Two of a toy quadcopter's four propellers turn clockwise, seen from above. This is that propeller; 240,000 are needed a year.

Heights are from the seat under its hub, on the rotor's axis.
- Lift 0.56 N at 6,500 rpm, torque 6 mN·m.
- Drive: a stem 4.0 mm round with flats 3.3 mm apart, narrowing upward by 0.6° a side, 6.75 mm high.
- Screw: 1.4 x 5 mm, head 2.7 mm across, into a pilot hole in the stem that starts at 2.4 mm.
- Snap-on cap over the screw: 6.8 mm outside, bore 5.3 mm, rim at 8.4 mm, two opposite pips 0.25 mm high just above the rim. A fingernail must get under it.
- A fixed cover 2.2 mm high stands beside the hub, from 3.8 to 15.2 mm off the axis.
- The guard's inside is at 69.3 mm radius.
- It will hit furniture.

With a thrust coefficient of 0.13, 0.56 N at 108 turns a second needs a diameter of (0.56 / (0.13 x 1.2 x 108²))^¼ = 0.132 m. That leaves 3.3 mm to the guard.

I mould it in PP, which bends in a knock where a stiffer plastic might snap. The two blades are widest, 16.5 mm, at 32 mm radius. They flatten from about 23° at 22 mm to 10° near the tip, and thin from 1.7 mm at the hub to 0.8 mm. The edges are blunt, 0.7 mm, to be kinder to fingers and easier to fill.

The hub is 6.6 mm across at its seat and so clears the cover by 0.5 mm; the blades pass more than 1 mm above it. Flats in the socket carry the torque. The screw's head rests on a 1.2 mm floor in a well. Round the well stands a 5.1 mm spigot with a groove for the cap's pips, and two notches in the hub let a fingernail in.

CAD program (FreeCAD, mm):

```python
"""Propeller CW. Heights here are above the floor that the craft stands on: the seat under the hub is at z = 60.8."""

import math
import FreeCAD as App
import Part
from FreeCAD import Vector


def between(rows, x):
    """The row at x, on smooth curves through the rows that never overshoot them and end level."""
    rates = [[(q - p) / (b[0] - a[0]) for p, q in zip(a, b)] for a, b in zip(rows, rows[1:])]
    slopes = [rates[0], *([2 * p * q / (p + q) if p * q > 0 else 0 for p, q in zip(a, b)] for a, b in zip(rates, rates[1:])), [0] * len(rows[0])]
    k = max([0] + [i for i in range(len(rows) - 1) if rows[i][0] <= x])
    h = rows[k + 1][0] - rows[k][0]
    t = min(max((x - rows[k][0]) / h, 0), 1)
    return [(1 + 2 * t) * (1 - t) ** 2 * a + t * (1 - t) ** 2 * h * p + t * t * (3 - 2 * t) * b + t * t * (t - 1) * h * q
            for a, b, p, q in list(zip(rows[k], rows[k + 1], slopes[k], slopes[k + 1]))[1:]]


HUB_D, HUB_Z, HUB_TOP_Z, CAP_TOP_Z = 6.8, 60.8, 69.2, 75
SPIGOT_D, SPIGOT_H, SPIGOT_GROOVE, SCREW_WELL_D = 5.1, 2.2, 0.15, 2.9
NAIL_NOTCH = (3.2, 0.7)  # in the hub, under each pip
BLADE_ROWS = [(2.2, 2.1, -2.1, 66.3, 2.2, 1.7), (8, 2.9, -3.1, 66.5, 3, 1.5), (14, 4.7, -5, 66.8, 4.2, 1.3), (22, 7, -7.2, 67, 6, 1.1), (32, 8, -8.5, 67.3, 6, 1),
              (44, 7.3, -8.3, 67.9, 4.4, 0.95), (54, 5.6, -7, 68.5, 2.8, 0.9), (61, 3.6, -5, 68.9, 1.6, 0.85), (64.5, 2, -3.2, 69.1, 0.9, 0.8), (66, 0.6, -1.5, 69.2, 0.3, 0.8)]
CAMBER = 0.033
BLADE_EDGE = 0.7  # blunt edges
ADAPTER_D = 4
ADAPTER_FLATS = 3.3
ADAPTER_TOP_Z = 67.6
LEAD_IN = 0.3
CLEAR_D = 1.6


def slope(degrees):
    return math.tan(math.radians(degrees))


def post(x, y, z0, z1, d, draft=0.6):
    """A round of diameter d at z1 that widens toward z0 by its draft."""
    h, foot, axis = abs(z1 - z0), Vector(x, y, z0), Vector(0, 0, z1 - z0)
    return Part.makeCone(d / 2 + h * slope(draft), d / 2, h, foot, axis) if draft else Part.makeCylinder(d / 2, h, foot, axis)


def box(x0, x1, y0, y1, z0, z1):
    return Part.makeBox(abs(x1 - x0), abs(y1 - y0), abs(z1 - z0), Vector(min(x0, x1), min(y0, y1), min(z0, z1)))


def blade_line(radius, spin):
    """A blade's camber line at that radius: trailing edge, control point, leading edge; and its thickness."""
    lead, trail, z, rise, thick = between(BLADE_ROWS, radius)
    return [Vector(radius, spin * trail, z - rise / 2), Vector(radius, spin * (lead + trail) / 2, z + 2 * CAMBER * (lead - trail)), Vector(radius, spin * lead, z + rise / 2)], thick


def blade_radii():
    """Stations along a blade, closer toward its round tip."""
    root, tip = BLADE_ROWS[0][0], BLADE_ROWS[-1][0]
    return [root + (tip - root) * math.sin(k / 20 * 1.3) / math.sin(1.3) for k in range(21)]


def bezier(*points):
    curve = Part.BezierCurve()
    curve.setPoles(list(points))
    return curve.toShape()


def blade_section(radius, spin):
    (trail, middle, lead), thick = blade_line(radius, spin)
    edge, belly = Vector(0, 0, BLADE_EDGE / 2), Vector(0, 0, thick - BLADE_EDGE / 2)
    return Part.Wire([bezier(trail + edge, middle + belly, lead + edge), Part.makeLine(lead + edge, lead - edge),
                      bezier(lead - edge, middle - belly, trail - edge), Part.makeLine(trail - edge, trail + edge)])


def adapter_stem(z0, z1, play=0.0):
    """The round with two flats that drives the propeller."""
    inset = (z1 - z0) * slope(0.6)
    # The cone's seam is turned to a flat, where it is cut away
    stem = post(0, 0, z0, z1, ADAPTER_D + play - 2 * inset).rotated(Vector(0, 0, 0), Vector(0, 0, 1), 90)
    x, y = (ADAPTER_D + 1) / 2, (ADAPTER_FLATS + play) / 2
    flats = Part.makePolygon([Vector(-x, -y, z0), Vector(-x, y, z0), Vector(-x, y - inset, z1), Vector(-x, inset - y, z1), Vector(-x, -y, z0)])
    return stem.common(Part.Face(flats).extrude(Vector(2 * x, 0, 0)))


def groove(radius, depth):
    """The outline of the spigot's groove, or of a pip in the cap, from the hub upward."""
    return [(radius - inward, HUB_TOP_Z + z) for inward, z in ((0, 0.1), (depth, 0.4), (depth, 0.6), (0, 1.3))]


spin = -1

# The flats carry the torque both ways, so the screw only holds the lift; it forms its own thread in the adapter, which locks it.
blade = Part.makeLoft([blade_section(r, spin) for r in blade_radii()], True, False, False, 8)
waist = BLADE_ROWS[0][3]
outline = [(0, HUB_Z), (HUB_D / 2 - 0.1, HUB_Z), (HUB_D / 2, waist), (HUB_D / 2, HUB_TOP_Z), (SPIGOT_D / 2, HUB_TOP_Z), *groove(SPIGOT_D / 2, SPIGOT_GROOVE),
           (SPIGOT_D / 2, HUB_TOP_Z + SPIGOT_H - 0.7), (SPIGOT_D / 2 - LEAD_IN, HUB_TOP_Z + SPIGOT_H), (0, HUB_TOP_Z + SPIGOT_H), (0, HUB_Z)]
hub = Part.Face(Part.makePolygon([Vector(x, 0, z) for x, z in outline])).revolve(Vector(0, 0, 0), Vector(0, 0, 1), 360)
prop = hub.fuse([blade, blade.rotated(Vector(0, 0, 0), Vector(0, 0, 1), 180)])
prop = prop.cut(adapter_stem(HUB_Z, ADAPTER_TOP_Z, 0.06))
prop = prop.cut([post(0, 0, HUB_Z, CAP_TOP_Z, CLEAR_D, 0), post(0, 0, CAP_TOP_Z, ADAPTER_TOP_Z + 1.2, SCREW_WELL_D)])
prop = prop.cut([box(-NAIL_NOTCH[0] / 2, NAIL_NOTCH[0] / 2, s * (SPIGOT_D / 2 + 0.1), s * HUB_D, HUB_TOP_Z - NAIL_NOTCH[1], HUB_TOP_Z) for s in (-1, 1)])

result = prop.removeSplitter()
Part.show(result)
```
